Magnet body of a spring-applied 24 V holding brake inside a servo motor. z = 0 is its pole face, plus toward the rear; angles are about the axis.

- Armature: 104 mm ring with a 40 mm bore, 0.2 mm in front of z = 0.
- Coil: ring 79.4 × 58.6 × 15.5; its two 1.6 mm leads leave rearward at radius 36.5, 22°.
- On radius 46: six 7.5 mm springs, 16.2 mm long as fitted against the armature, at 15° and every 60°; three M4 screws from the front at 105° and every 120°; three M5 from the rear at 90° and every 120°; a 4 mm dowel at 180°.
- Rear shield: pads at z = 22, bearing bore 47.02, bearing at z = 25 with a 46.5 × 40.5 wave washer, 0.8 high, before it.
- Lead duct: 10.1 mm tube at radius 48, 45°; two fins on its outer side make it 13 mm wide.
- Shaft 28 mm; surrounding bore 110 mm.
- 4,000 a year.

This body is half of the magnet's iron circuit, so it is soft S235, turned from bar, milled and zinc-plated.

It is 104 mm across and 22 mm long without its rear nose. The coil's groove runs from 58 to 80 mm and is 16 mm deep, which leaves a 6 mm back wall for the flux and sets the coil 0.5 mm below the pole face. The inner pole, 41 to 58 mm beside its chamfer, has 1,322 mm² of face.

Spring pockets are 8 mm wide and 16 mm deep. On radius 46 they keep 2 mm of steel to the groove and 2 mm to the rim. A 16 mm channel, open at the rim, lets the lead duct by, and a 5 mm hole takes the coil's leads.

At the back a 46.98 mm nose enters the bearing's bore and centres the brake. Its end face, at z = 24.2, backs the wave washer, and a 40.2 mm lip keeps the washer central.

The model, in build123d:

```python
"""Brake body."""

import math
from build123d import *

DOWEL_D = 4
DOWEL_HOLE = 6
DOWEL_TIGHT = 0.02
LEAD_IN = 0.5
TAP_DRILL = {3: 2.5, 4: 3.3, 5: 4.2, 6: 5}
REAR_BEARING, REAR_BEARING_X = (20, 47, 14, 28.6), 168  # 6204, locates
REAR_WAVE, REAR_WAVE_H = (46.5, 40.5, 0.5, 4), 0.8  # holds the locating ring on its shoulder, whatever the ring's width; pressed flat, it stops the rotor after 0.3 mm
EXIT_ANGLE = 45
BRAKE_X, BRAKE_L, BRAKE_D, BRAKE_BORE, BRAKE_PCD = 143, 22, 104, 40, 92
BRAKE_COIL_IN = 58
BRAKE_COIL_OUT = 80
BRAKE_COIL_H = 16
BRAKE_LEAD_D, BRAKE_LEAD_AT, BRAKE_LEAD_ANGLE = 5, 36.5, 22
NOSE_BORE, NOSE_LIP_H, NOSE_LIP_PLAY = 36, 0.6, 0.3
SPRINGS = 6
SPRING_ANGLE = 15
SPRING_POCKET_D, SPRING_POCKET_H = 8, 16
SPACER_ANGLE = 105
SPACER_M = 4
MOUNT_ANGLE = 90
MOUNT_M = 5
BRAKE_TAP, BRAKE_DRILL = 10.5, 14
BRAKE_DOWEL_ANGLE = 180
CHANNEL_AT, CHANNEL_R = 50, 8  # room for the lead duct
UP = (Align.CENTER, Align.CENTER, Align.MIN)
DOWN = (Align.CENTER, Align.CENTER, Align.MAX)


def polar(radius, angle):
    return radius * math.cos(math.radians(angle)), radius * math.sin(math.radians(angle))


def circle_of(radius, count, first=0):
    return [polar(radius, first + 360 / count * k) for k in range(count)]


def chamfered(corners):
    """The points (diameter, z) of a turned profile from its corners: (diameter, z), or (diameter, z, chamfer)."""
    points = []
    for before, (d, z, *size), after in zip(corners[-1:] + corners[:-1], corners, corners[1:] + corners[:1]):
        ways = [Vector((p[0] - d) / 2, p[1] - z).normalized() * size[0] for p in (before, after)] if size else [Vector()]
        points += [(d + 2 * way.X, z + way.Y) for way in ways]
    return points


def half_section(corners):
    return Plane.XZ * Face(Wire.make_polygon([(d / 2, z) for d, z in chamfered(corners)]))


def open_slot(width, centre, way):
    """A round-ended slot about a point, open in the direction given."""
    with BuildSketch() as slot:
        with Locations(Pos(*centre) * Rot(0, 0, way) * Pos(width, 0)):
            SlotCenterToCenter(2 * width, width)
    return slot.sketch


def drilled(d, depth):
    """Section of a blind hole that runs down from z = 0 and ends in the drill's point."""
    return half_section([(0, 0), (d, 0), (d, -depth), (0, -depth - 0.3 * d)])


def blind_hole(d, depth):
    with BuildPart() as hole:
        revolve(drilled(d, depth), Axis.Z)
    return hole.part


def tapped_hole(m, thread, depth):
    with BuildPart() as hole:
        revolve(drilled(TAP_DRILL[m], depth), Axis.Z)
        Cylinder(m / 2, thread, align=DOWN)
    return hole.part


def from_below(points, z):
    return [Pos(x, y, z) * Rot(180, 0, 0) for x, y in points]


def from_above(points, z):
    return [Pos(x, y, z) for x, y in points]


MOUNT_SCREWS = circle_of(BRAKE_PCD / 2, 3, MOUNT_ANGLE)
BRAKE_DOWEL = polar(BRAKE_PCD / 2, BRAKE_DOWEL_ANGLE)
BRAKE_LEAD = polar(BRAKE_LEAD_AT, BRAKE_LEAD_ANGLE)


def tube(outside, inside, length):
    with BuildPart() as ring:
        with BuildSketch():
            Circle(outside / 2)
            Circle(inside / 2, mode=Mode.SUBTRACT)
        extrude(amount=length)
    return ring.part


SPRING_POCKETS = circle_of(BRAKE_PCD / 2, SPRINGS, SPRING_ANGLE)
SPACERS = circle_of(BRAKE_PCD / 2, 3, SPACER_ANGLE)
CHANNEL = polar(CHANNEL_AT, EXIT_ANGLE)


def brake_body_corners():
    """z = 0 is the pole face. The nose is a pilot in the rear shield's bore; the wave washer sits on it, round its lip."""
    nose, lip, end, step = REAR_BEARING[1] - 0.02, REAR_WAVE[1] - NOSE_LIP_PLAY, REAR_BEARING_X - REAR_WAVE_H - BRAKE_X, BRAKE_L - 3
    outside = [(BRAKE_D, 0, LEAD_IN), (BRAKE_D, BRAKE_L, LEAD_IN), (nose, BRAKE_L), (nose, end, 0.3), (lip, end), (lip, end + NOSE_LIP_H, 0.2)]
    return [(BRAKE_BORE, 0, LEAD_IN), *outside, (NOSE_BORE, end + NOSE_LIP_H), (NOSE_BORE, step), (BRAKE_BORE, step)]


with BuildPart() as body:
    revolve(half_section(brake_body_corners()), Axis.Z)
    add(tube(BRAKE_COIL_OUT, BRAKE_COIL_IN, BRAKE_COIL_H), mode=Mode.SUBTRACT)
    with Locations(SPRING_POCKETS):
        Cylinder(SPRING_POCKET_D / 2, SPRING_POCKET_H, align=UP, mode=Mode.SUBTRACT)
    with Locations(BRAKE_LEAD):
        Cylinder(BRAKE_LEAD_D / 2, BRAKE_L, align=UP, mode=Mode.SUBTRACT)
    extrude(open_slot(2 * CHANNEL_R, CHANNEL, EXIT_ANGLE), BRAKE_L, mode=Mode.SUBTRACT)
    with Locations(from_below(SPACERS, 0)):
        add(tapped_hole(SPACER_M, BRAKE_TAP, BRAKE_DRILL), mode=Mode.SUBTRACT)
    with Locations(from_above(MOUNT_SCREWS, BRAKE_L)):
        add(tapped_hole(MOUNT_M, BRAKE_TAP, BRAKE_DRILL), mode=Mode.SUBTRACT)
    with Locations(from_above([BRAKE_DOWEL], BRAKE_L)):
        add(blind_hole(DOWEL_D - DOWEL_TIGHT, DOWEL_HOLE), mode=Mode.SUBTRACT)

result = body.part
```
